Inside a stage light, a removable plate carries the fan and power electronics, about 0.4 kg, and closes the wall between cool and hot air. Seen from behind, from its centre: the 80 mm fan sits in front on a 71.5 mm square of holes for 4.8 mm tapping screws, with blades in a 76.4 mm bore; the M3 standoffs for the electronics stand behind on 95.25 x 44.45 mm. The window to be closed is 140 x 114 mm with 41 mm corners, and M3 lugs at its edge lie at ±66, ±26. The plate must come out through a 161 mm round opening, past lugs that reach in to 63.5 mm above and below the centre. A plugged harness of seven wires in a sleeve crosses at (-12, 54) and the fan's lead at (-20, -49). Loose mains wires lie behind and must not reach the blades. It also needs an earth point. 20,000 a year.

Window and exit opening leave little choice of outline. At 150 x 124 mm with 46 mm corners, the plate laps the window by 5 mm, yet passes both the round opening and the lugs with 1.5 mm to spare.

It stays flat, so it can be pierced and blanked from 1 mm strip without bending. Galvanised steel needs no paint, which leaves bare metal for the earth screw and the lugs.

The wire guard is punched into the plate itself, which saves a bought grille. Fifty-five hexagons of 8 mm, with rounded corners and 1.6 mm webs, cover the fan's intake: open enough for air, too small for a loop of mains wire.

The harness has a plug on its end, so its passage is an open notch 14 mm wide, into which the wires are laid from the edge. The fan's lead gets a 10 mm hole for a grommet. The fan's screw holes are 5.2 mm.

CAD program (FreeCAD, mm):

```python
"""Chassis plate."""

import math

import FreeCAD as App
import Part
from FreeCAD import Vector

DECK_LUG = (66, 26)
M3_CLEAR = 3.4
M4_CLEAR = 4.5
SHEET = 1
DECK_SIZE, DECK_R, DECK_EARTH, FAN_SCREW_HOLE = (150, 124), 46, (26, -50), 5.2
FAN_PITCH = 71.5
GUARD_CELL, GUARD_CORNER, GUARD_PITCH, GUARD_R = 8, 1, 9.6, 35  # hexagons, across flats; their middles lie within GUARD_R
SUPPLY_PITCH = (95.25, 44.45)
LAMP_NOTCH_AT, LAMP_NOTCH_W, FAN_LEAD_AT, FAN_LEAD_HOLE = (-12, 54), 14, (-20, -49), 10


def sin(a):
    return math.sin(math.radians(a))


def corners(x, y):
    return [(i * x, j * y) for i in (-1, 1) for j in (-1, 1)]


def upright_edges(shape):
    return [e for e in shape.Edges if e.BoundBox.ZLength > SHEET / 2]


FAN_SCREWS = corners(FAN_PITCH / 2, FAN_PITCH / 2)
GUARD_CELLS = [cell for i in range(-4, 5) for j in range(-4, 5) for cell in [(GUARD_PITCH * (i + j / 2), GUARD_PITCH * j * sin(60))] if math.hypot(*cell) < GUARD_R]
SUPPLY_SCREWS = corners(SUPPLY_PITCH[0] / 2, SUPPLY_PITCH[1] / 2)
DECK_HOLES = [(FAN_SCREW_HOLE, FAN_SCREWS), (M3_CLEAR, [*SUPPLY_SCREWS, *corners(*DECK_LUG)]), (M4_CLEAR, [DECK_EARTH]), (FAN_LEAD_HOLE, [FAN_LEAD_AT])]

# It carries fan, supply and driver board, and comes out with them through the rear opening
plate = Part.makeBox(*DECK_SIZE, SHEET, Vector(-DECK_SIZE[0] / 2, -DECK_SIZE[1] / 2, 0))
plate = plate.makeFillet(DECK_R, upright_edges(plate))

# a honeycomb guard over the fan's intake keeps the wires out of the blades
cell_r = GUARD_CELL / 2 / sin(60)
hexagon = Part.makePolygon([Vector(cell_r * sin(a), cell_r * sin(a + 90), 0) for a in (0, 60, 120, 180, 240, 300, 0)])
cell = Part.Face(hexagon).extrude(Vector(0, 0, SHEET))
cell = cell.makeFillet(GUARD_CORNER, upright_edges(cell))
cuts = [cell.translated(Vector(x, y, 0)) for x, y in GUARD_CELLS]

for d, places in DECK_HOLES:
    cuts += [Part.makeCylinder(d / 2, SHEET, Vector(x, y, 0)) for x, y in places]

x, y = LAMP_NOTCH_AT
r = LAMP_NOTCH_W / 2
left, right = Vector(x - r, y, 0), Vector(x + r, y, 0)
top_left, top_right = Vector(x - r, DECK_SIZE[1] / 2 + r, 0), Vector(x + r, DECK_SIZE[1] / 2 + r, 0)
notch = Part.Wire([
    Part.Arc(left, Vector(x, y - r, 0), right).toShape(),
    Part.LineSegment(right, top_right).toShape(),
    Part.LineSegment(top_right, top_left).toShape(),
    Part.LineSegment(top_left, left).toShape(),
])
cuts.append(Part.Face(notch).extrude(Vector(0, 0, SHEET)))

result = plate.cut(cuts)
Part.show(result)
```
